A figure's upper arm ends in a plastic ball, 58 mm across, which hinges on a metal tongue. The hinge is a spring-loaded friction brake. This part is the hard face that the brake lining rubs on, one each side of the tongue.

- Datum: the hinge bolt, 10 mm, through the ball's centre.
- The lining is 28 mm across and drags with up to 4.7 N m. The part must not turn in the ball.
- Bolt and springs squeeze the stack with 1,520 N for months. None of it may pass through the plastic.
- Behind the part, the ball has a 17 mm bore for the 16 mm bolt head on one side, and a 25 mm bore for 20 mm springs on the other.
- It enters through the ball's 10.3 mm slot and then moves sideways. Toward the slot's mouth it may reach 27 mm from the bolt.
- Dry, indoors. Twelve a year.

The squeeze has to go from metal to metal, so this is a steel plate on which the bolt head or spring bears directly. Its round part is 28 mm across, the size of the lining, with a 10.1 mm hole for the bolt. The fillet under the head of an M10 cap screw may be 11.2 mm across, 1.1 mm more than the hole, and on a sharp edge the head would not sit flat. So the hole has a 0.6 mm chamfer at 45° on the face away from the lining, which opens it to 11.3 mm there. The plate must go in with this face outward.

A round plate would spin, so a tail 12 mm wide runs out to 22.5 mm from the bolt and keys it in a pocket of the ball. The lining's 4.7 N m acts on the tail at about 18 mm, which is 260 N. Over a flank roughly 8 mm long and 4 thick, that presses the plastic with about 8 MPa. Small radii ease the corners between tail and disc.

At 4 mm thick, the plate spans the 25 mm bore behind it and still passes the 10.3 mm slot. Stainless 304 gives the lining a face that does not rust. The flat outline is laser-cut in one pass, and the chamfer is then countersunk.

CAD program (build123d, mm):

```python
"""Shoulder cheek."""

from collections import namedtuple
from build123d import *

Stem = namedtuple("Stem", "ball eye tongue bolt bolt_l cheek head_way nut_way collar journal square sleeve sleeve_l flat screw screw_l screw_at pin pin_l pin_at")
SHOULDER = Stem(ball=29, eye=15, tongue=8, bolt=10, bolt_l=35, cheek=4, head_way=17, nut_way=25, collar=7, journal=20, square=12,
                sleeve=34, sleeve_l=32, flat=0, screw=5, screw_l=8, screw_at=23, pin=5, pin_l=24, pin_at=10)
DISC_T = 1
EYE_PLAY = 0.1
HEAD_CHAMFER = 0.6  # clears the fillet under the bolt's head
TAIL_W, TAIL_L = 0.8, 1.5  # of a cheek, in radii of the eye


def cheek_outline(size, play=0):
    """A disc with a tail along x, which keys it in the ball."""
    with BuildSketch(mode=Mode.PRIVATE) as shape:
        Circle(size.eye - DISC_T + play)
        RectangleRounded(TAIL_L * size.eye + play, TAIL_W * size.eye + 2 * play, 1, align=(Align.MIN, Align.CENTER))
        fillet(shape.vertices().filter_by(lambda v: 0 < v.X < size.eye), 1)
    return shape.face()


size = SHOULDER

with BuildPart() as plate:
    extrude(cheek_outline(size), amount=size.cheek)
    with Locations((0, 0, size.cheek)):  # the face away from the lining
        CounterSinkHole((size.bolt + EYE_PLAY) / 2, (size.bolt + EYE_PLAY) / 2 + HEAD_CHAMFER, counter_sink_angle=90)

result = plate.part
```
